Customers will lift this shelf in and out of a bathroom cabinet, so it must be hard to fit wrongly and must not slide off. It lies between two sides 370 mm apart, on four steel pins. Measured from the cabinet's front, the pins are at depths 65 and 353. Each is 5 mm thick and projects 8.5 mm from the side, and its first 1.5 mm is a collar 7 mm across.

Behind, a back sheet stands at depth 385. In front, the door's edge swings as far back as depth 29.1. The shelf carries 100 N spread evenly and may sag no more than 1 mm over the years. Two go in each cabinet: 12,000 a year.

A plain board would rest on the pins but could be pulled off them. This one has four recesses in each face, 3 mm deep and 6 wide, and the lower four drop over the 5 mm pins. The shelf must be lifted before it can slide.

The recesses are 31 mm from the front edge and 31 mm from the rear edge, so either edge can face forward. They are rounded at the inner end, as the router cuts them, and reach 10 mm in. The pins reach 6.5.

With recesses in one face only, a board turned over would lie on the pins 3 mm too high, and nothing would stop it from being pulled off. So both faces have the same four, which leaves 9 mm of board between them. The upper four stay in sight at the shelf's ends.

The board is 366 mm wide, which leaves 0.5 mm beside each collar. At 350 deep it lies from 34 to 384, clear of the door's swing and the back.

It is 15 mm MDF, painted white. At 2,500 MPa, 100 N bends it about 0.26 mm, which leaves room for creep. That is to be confirmed by a long test.

The model, in CadQuery:

```python
"""Loose shelf, its underside on z = 0. y runs back from its front edge, which lies 34 mm behind the cabinet's front."""

import cadquery as cq

WIDTH = 400
BOARD = 15
EASE = 0.5  # chamfer round both faces of every board
INNER = WIDTH - 2 * BOARD
SHELF_PLAY = 0.5
DOOR_T = 22
PLATE_BACK = 37
GRID = 32
ROWS = [DOOR_T + PLATE_BACK, DOOR_T + PLATE_BACK + 9 * GRID]
COLLAR_T = 1.5
LOOSE_W, LOOSE_D = INNER - 2 * (COLLAR_T + SHELF_PLAY), 350
RECESS_Y = [(LOOSE_D + s * (ROWS[1] - ROWS[0])) / 2 for s in (-1, 1)]  # alike from both edges: the shelf fits either way round
RECESS_W, RECESS_IN, RECESS_DEEP = 6, 7, 3  # a loose shelf sits down over its pins and can't slide out
HANDS = -1, 1


def board(size, centered, through):
    """A board with the edges of both faces eased; through is the axis of its thickness."""
    return cq.Workplane("XY").box(*size, centered=centered).faces("|" + through).edges().chamfer(EASE)


# recesses for the pins, cut in both faces: the shelf fits either way up
recesses = (
    cq.Workplane("XY")
    .pushPoints([(hand * LOOSE_W / 2, y) for hand in HANDS for y in RECESS_Y])
    .slot2D(2 * RECESS_IN + RECESS_W, RECESS_W)
    .extrude(RECESS_DEEP)
)

shelf = board((LOOSE_W, LOOSE_D, BOARD), (True, False, False), "Z").cut(recesses).cut(recesses.translate((0, 0, BOARD - RECESS_DEEP)))

result = shelf
```
